Design the upright that guides a pipetting head through 75 mm of lift. Datum: middle of the lower edge of its front face; x sideways, y rearward, z up.

It stands on a foot at z 0. The foot's two ears support it from behind at y 12, up to z 25, with M5 screws at x ±30, z 7 and 19, and 3 mm dowels at x ±20, z 13.

A 15 mm wide rail, 150 mm long, sits in front with its back at y 1. Its M3 screws are at z 28, 68, 108 and 148.

The head's column passes 1 mm in front. Two 12 mm rubber bumpers on it, at x ±45, reach back to y 4. Their centres travel from z 68 to 143, where the mast must stop them. Going down, the head's top plate stops at z 171 on 3 mm pads at x ±18, y 6.

Lever arms pass at x ±71. Fitting tips bends the mast with 480 x 79 + 360 x 26 - 120 x 195 = 24,000 N mm. 200 a year.

The mast is a flat bar of 6061-T6, milled to 108 x 168 x 12 mm and anodised. Ears and column leave 12 mm for its thickness, and that is ample. Across the upper M5 holes, 24,000 N mm over a section modulus of about 2,250 mm³ gives 11 MPa.

The rail lies in a seat 1 mm deep and 15.1 mm wide. It is pushed against one milled edge before its screws are tightened, so the edge keeps it straight and upright.

The bumpers run in two blind tracks, 13 mm wide and 5 mm deep. Their closed upper ends at z 149 stop the rise, so no separate stop is needed. The lower ends leave 2 mm spare. The tracks set the width: 108 mm leaves 2.5 mm of metal outside each.

The M5 holes are tapped through the full 12 mm. The dowel holes are 3.02 mm, a sliding fit on pins held in the foot, so the mast comes off and returns to the same place. At 168 mm high, its top takes the two rubber pads.

CAD program (FreeCAD, mm):

```python
"""Mast."""

import FreeCAD as App
import Part
from FreeCAD import Vector

SIDES = (-1, 1)


def pairs(x, *ys):
    """Places to the left and right of the middle."""
    return [(s * x, y) for y in ys for s in SIDES]


def row(pitch, count, middle=0):
    return [middle + pitch * (k - (count - 1) / 2) for k in range(count)]


DECK_RAIL = dict(l=360, w=24, h=8, pitch=40, n=9, m=4, sink=4.5, top=14, gap=3.4, cw=40, cl=60, bx=28, by=28, deep=3.6)
LIFT_RAIL = dict(l=150, w=15, h=10, pitch=40, n=4, m=3, sink=4.5, top=16, gap=4, cw=32, cl=58.8, bx=25, by=25, deep=4)
EDGE_PLAY = 0.1  # the seat's play; the rail lies against one milled edge
DOWEL_SLIP = 3.02
DECK_T = 16
PAD_H = 3
DECK_TOP = PAD_H + DECK_T
SEAT_DEEP = 1
LIFT = 75
FOOT_Z = DECK_TOP - SEAT_DEEP + DECK_RAIL["top"]
FOOT_TOP = 9
EAR_SCREWS = pairs(30, 16, 28)
EAR_DOWELS = pairs(20, 22)
MAST_W, MAST_T, MAST_H, MAST_SEAT = 108, 12, 168, LIFT_RAIL["w"] + EDGE_PLAY
BUMPER_D = 12
BUMPER_H = 5
HEAD_Z = 69
LIFT_RAIL_Z = 88
LIFT_HOLES = [(0, z) for z in row(LIFT_RAIL["pitch"], LIFT_RAIL["n"], LIFT_RAIL_Z)]
CATCH_X, CATCH_Z, TRACK_W = 45, 40, 13  # two bumpers on the column's back run in tracks of the mast and end the rise
TRACK_L = LIFT + TRACK_W + 1
TRACKS = pairs(CATCH_X, HEAD_Z + CATCH_Z + LIFT + (BUMPER_D - TRACK_L) / 2 - FOOT_Z - FOOT_TOP)


def shifted(points, by):
    return [(x + by[0], y + by[1]) for x, y in points]


def drill(points, d, deep):
    """Holes from the front face, at places (x, z)."""
    return [Part.makeCylinder(d / 2, deep, Vector(x, 0, z), Vector(0, 1, 0)) for x, z in points]


def box(w, y0, y1, z0, z1, x=0):
    return Part.makeBox(w, y1 - y0, z1 - z0, Vector(x - w / 2, y0, z0))


def track(x, z):
    """A rounded pocket in the front face, centred on (x, z)."""
    pocket = box(TRACK_W, 0, BUMPER_H, z - TRACK_L / 2, z + TRACK_L / 2, x)
    corners = [e for e in pocket.Edges if abs(e.Length - BUMPER_H) < 1e-6]
    return pocket.makeFillet(BUMPER_D / 2, corners)


mast = box(MAST_W, 0, MAST_T, 0, MAST_H)
mast = mast.cut(box(MAST_SEAT, 0, SEAT_DEEP, 0, MAST_H))
mast = mast.cut([track(x, z) for x, z in TRACKS])
mast = mast.cut(drill(shifted(EAR_DOWELS, (0, -FOOT_TOP)), DOWEL_SLIP, MAST_T))
mast = mast.cut(drill(LIFT_HOLES, 3, MAST_T))
mast = mast.cut(drill(shifted(EAR_SCREWS, (0, -FOOT_TOP)), 5, MAST_T))

result = mast.removeSplitter()
Part.show(result)
```
